When a relief valve opens at 6 bar, this line leads the acid or base away to a drain tee. Zero is the relief valve's centre, and everything lies at one height. The valve's outlet points forward. The tee's centre is 270 mm forward and 143 mm to the side, and its free arm points back toward the valve's side. Each fitting takes half-inch flared tube, 12.7 x 9.5 mm, which ends 20 mm from the fitting's centre; flaring needs 40 mm of straight tube with the nut already on. A panel crosses the way from 130 to 140 mm forward, with a 28 mm hole in line with the outlet. Both fittings are already fixed when the line goes in. A second set is the mirror image of this one. 50 a year, at 15 to 40 °C.

Two straight tubes and an elbow would reach the tee, but they add two joints that can leak. One PFA tube, formed hot, needs only the joints at its ends, and PFA resists all the liquids.

The ends fix the legs: 250 mm forward and 123 mm across to the corner. I bend it to a 40 mm radius, about three tube diameters. That leaves 210 and 83 mm of straight, more than the 40 mm that flaring takes. The long leg runs straight through the panel's hole, and the bend comes well after it.

With a single bend the tube lies flat in one plane, so turned over it also serves the mirrored set, and one forming jig is enough. Its 356 mm of half-stiff tube can be bowed a little, which is how it is sprung between two fittings that no longer move. The ends stay plain until assembly and are flared once the nuts are on.

The part in build123d (millimetres):

```python
"""Relief drain tube. Zero is the middle of its end in the relief valve, 20 mm forward of the valve's centre; x points forward, y to the tee's side."""

from math import cos, hypot, radians, sin
from build123d import *

DEPTH = 840
TOP_Z = 990
WALL = 10
LEDGE = 3  # the sides stand proud for the weld bead
CEILING = TOP_Z - WALL
BACK_Y = DEPTH - LEDGE
BACK_IN = BACK_Y - WALL
BAY_PITCH = 278
BAYS_U = [(k - 1.5) * BAY_PITCH for k in range(4)]
PANEL_Y = 600
PANEL_BACK = PANEL_Y + WALL
RAIL_Y = 350
PFA_D = 12.7
PFA_BORE = 9.5
PFA_BEND = 40
NUT_L = 22
REACH = 38
SOCKET = 18
RISE = 18
STRAIGHT = 32
ARM_STOP = REACH - SOCKET
STRAIGHT_STOP = STRAIGHT - SOCKET
FLARE_RUN = NUT_L + SOCKET  # the straight that a tube's end needs, to be flared with its nut on
LINK_L, LOOP = 2 * FLARE_RUN, FLARE_RUN + PFA_BEND + 5  # the shortest tube, and the legs of a U, which goes onto both its fittings at once
COUPLED = 60
VALVE_L = 66
VALVE_TOP = 28
SOURCE_Z, RISER_Y = 912, 788
HAND_Z, ISOLATE_U, DRAIN_U = 505, 60, 180
PORTS_Y = PANEL_BACK + VALVE_TOP
CONNECTOR_STOP = VALVE_L / 2 + STRAIGHT_STOP  # from a valve's axis to the tube in its connector
OUTLET_VALVE_Z, OUTLET_STUB_Z = HAND_Z - 2 * CONNECTOR_STOP - LINK_L, 315
VALVE_ARM = VALVE_L / 2 + RISE
SOURCE_TEE_U = BAYS_U[2] + VALVE_ARM
OUTLET_Z, HEADER_Z, DELIVERY_Z = OUTLET_VALVE_Z - VALVE_ARM, HAND_Z - VALVE_ARM, HAND_Z + VALVE_ARM
HEADER_Y, WASTE_Z, HEADER_KNEE_U = 470, 283, DRAIN_U + COUPLED
LEG_U = HEADER_KNEE_U + COUPLED * cos(radians(45))
RELIEF_Y = 740
HOSE_RISE = 9
HOSE_RUN = 230
HOSE_TURN = 110
PUMP_U = 385
PUMP_Y = 687
PUMP_FLATS = 140
GALLERY_ENDS = (-76, 66)
GALLERY_Z = 30
PUMP_ARM = PUMP_FLATS / 2 + GALLERY_Z
PUMP_Z = DELIVERY_Z - PUMP_ARM
SUCTION_Z = PUMP_Z - PUMP_ARM
CUT = Mode.SUBTRACT
HOSE_HIGH = SOURCE_Z + HOSE_RUN * sin(radians(HOSE_RISE))
CLIP_AXIS = CEILING - WALL - HOSE_HIGH
RELIEF_U = WALL / 2 + WALL + CLIP_AXIS


def u_bend(width, longer=0):
    """Corners of a tube whose ends point the same way."""
    return [(LOOP, 0), (LOOP, width), (-longer, width)]


PUMP_PORT_U, PUMP_ELBOW_U = [PUMP_U + GALLERY_ENDS[0] - out for out in (STRAIGHT_STOP, RISE)]
LEG_TOP = HEADER_Z - (LEG_U - HEADER_KNEE_U)
RISER_RUN, OUTLET_ELBOW_Y = RISER_Y - RAIL_Y - ARM_STOP, BACK_IN - STRAIGHT + REACH - COUPLED
TUBE_PATHS = {  # corners after the origin
    "riser": [(RISER_RUN, 0), (RISER_RUN, SOURCE_Z - SUCTION_Z - ARM_STOP)],
    "inlet": [(RISER_Y - ARM_STOP - PUMP_Y, 0), (RISER_Y - ARM_STOP - PUMP_Y, PUMP_PORT_U - SOURCE_TEE_U)],
    "delivery": u_bend(hypot(PUMP_ELBOW_U - DRAIN_U, PUMP_Y - PORTS_Y)),
    "outlet": u_bend(hypot(OUTLET_ELBOW_Y - PORTS_Y, OUTLET_STUB_Z - OUTLET_Z)),
    "relief feed": u_bend(hypot(ISOLATE_U - RELIEF_U, RELIEF_Y - PORTS_Y), DELIVERY_Z - HEADER_Z),
    "relief drain": [(RELIEF_Y - ARM_STOP - HEADER_Y, 0), (RELIEF_Y - ARM_STOP - HEADER_Y, DRAIN_U - ARM_STOP - RELIEF_U)],
    "leg": [(LEG_TOP - ARM_STOP - WASTE_Z, 0), (LEG_TOP - ARM_STOP - WASTE_Z, BACK_IN - STRAIGHT_STOP - HEADER_Y)],
    "hose": [(HOSE_RUN - ARM_STOP, 0), (HOSE_RUN - ARM_STOP, HOSE_TURN)],
}
points = TUBE_PATHS["relief drain"]
radius = PFA_BEND

with BuildPart() as tube:
    with BuildLine() as path:
        FilletPolyline((0, 0), *points, radius=radius)
    with BuildSketch(Plane.YZ):
        Circle(PFA_D / 2)
        Circle(PFA_BORE / 2, mode=CUT)
    sweep(path=path.line)

result = tube.part
```
